- Backs the rubber safety edge that runs round the rear and both sides of a driverless truck.
- Mates with a 5 mm horizontal tray whose top is 85 above the floor. The tray's edge lies 430 either side of the centre line and 228 behind the steering axis, with corners of 135 radius. Its sides end 480 ahead of the axis.
- The safety edge is 44 high, centred 60 above the floor, and held by six M4 screws. Two a side sit 40 behind and 420 ahead of the axis; two at the rear sit 230 either side of centre.
- The edge's 4 mm lead comes through at the rear, about 181 left of centre.
- A blocked truck pushes with up to 2.3 kN.
- Keep at least 30 mm off the floor. 300 needed yearly.

The safety edge needs a continuous face that follows the tray, so the rim is one strip of 5 mm S235. It is laser-cut flat, then rolled at the two rear corners to an inside radius of 135, which lets it lie against the tray's edge for welding.

It stands from 40 to 85 mm above the floor. Its top is flush with the tray, and it backs the edge over all but its lowest 2 mm.

The six M4 holes are tapped straight into the strip, where 5 mm gives seven turns of thread, so no nuts are needed behind it. A 20 mm hole at the rear passes the lead with room to spare.

A 2.3 kN push at 60 mm height acts 20 mm below the tray's underside. Over 200 mm of length that is 2,260 x 20 / 833 = 54 MPa.

CAD program (build123d, mm):

```python
"""Bumper rim."""

from build123d import *

UP = (0, 0, 1)
RIGHT = (1, 0, 0)
FORE = (0, 1, 0)
AFT = (0, -1, 0)
SIDES = (-1, 1)
CUT = Mode.SUBTRACT
BODY_BOTTOM = 40
TRAY_HALF, TRAY_REAR, TRAY_FRONT, TRAY_R, TRAY_TOP, TRAY_T = 430, -228, 480, 135, 85, 5
BUMPER_Z = 60
BUMPER_SIDE_Y, BUMPER_REAR_X, SKIRT_LEAD_X = (-40, 420), (-230, 230), 185


def both_sides(right):
    """A line that is symmetric about x = 0, from its right half."""
    return [(-x, *rest) for x, *rest in right[::-1]] + right


RIM_FOLD = both_sides([(TRAY_HALF + TRAY_T, TRAY_REAR - TRAY_T, TRAY_R), (TRAY_HALF + TRAY_T, TRAY_FRONT)]), TRAY_T


def at(point, way=UP):
    """The place at a point whose z axis points that way."""
    return Plane(point, x_dir=FORE if abs(way[0]) == 1 else RIGHT, z_dir=way).location


def outline(corners):
    """A sketch through corners (x, y) or (x, y, radius)."""
    turn = sum(a[0] * b[1] - a[1] * b[0] for a, b in zip(corners, corners[1:] + corners[:1]))
    with BuildSketch() as sketch:
        Polygon(*[c[:2] for c in corners[::1 if turn > 0 else -1]], align=None)
        for x, y, radius in (c for c in corners if len(c) == 3):
            fillet(sketch.vertices().sort_by_distance((x, y, 0))[0], radius)
    return sketch.sketch


def folded(corners, t):
    """The section of a folded sheet."""
    points = [Vector(c[:2]) for c in corners]
    lefts = [Vector(UP).cross(b - a).normalized() for a, b in zip(points, points[1:])]
    outer, inner = [], []
    for corner, point, before, after in zip(corners, points, lefts[:1] + lefts, lefts + lefts[-1:]):
        far = point + (before + after) * (t / (1 + before.dot(after)))
        outer.append((point.X, point.Y, *[r + t for r in corner[2:]]))
        inner.append((far.X, far.Y, *corner[2:]))
    return outline(outer + inner[::-1])


def boss(d, length, places=((0, 0, 0),), way=UP, mode=Mode.ADD):
    with Locations(*[at(p, way) for p in places]):
        Cylinder(d / 2, length, align=(Align.CENTER, Align.CENTER, Align.MIN), mode=mode)


def holes(d, depth, places=((0, 0, 0),), way=UP):
    boss(d, depth, places, way, CUT)


def bumper_screws(out):
    """Points that far outside the rim, each with its outward way."""
    return ([((s * (TRAY_HALF + TRAY_T + out), y, BUMPER_Z), (s, 0, 0)) for s in SIDES for y in BUMPER_SIDE_Y]
            + [((x, TRAY_REAR - TRAY_T - out, BUMPER_Z), AFT) for x in BUMPER_REAR_X])


with BuildPart() as rim:
    extrude(Pos(0, 0, BODY_BOTTOM) * folded(*RIM_FOLD), TRAY_TOP - BODY_BOTTOM)
    for point, way in bumper_screws(-TRAY_T):
        holes(4, TRAY_T, [point], way)
    holes(20, TRAY_T, [(-SKIRT_LEAD_X, TRAY_REAR, BUMPER_Z)], AFT)

result = rim.part
```
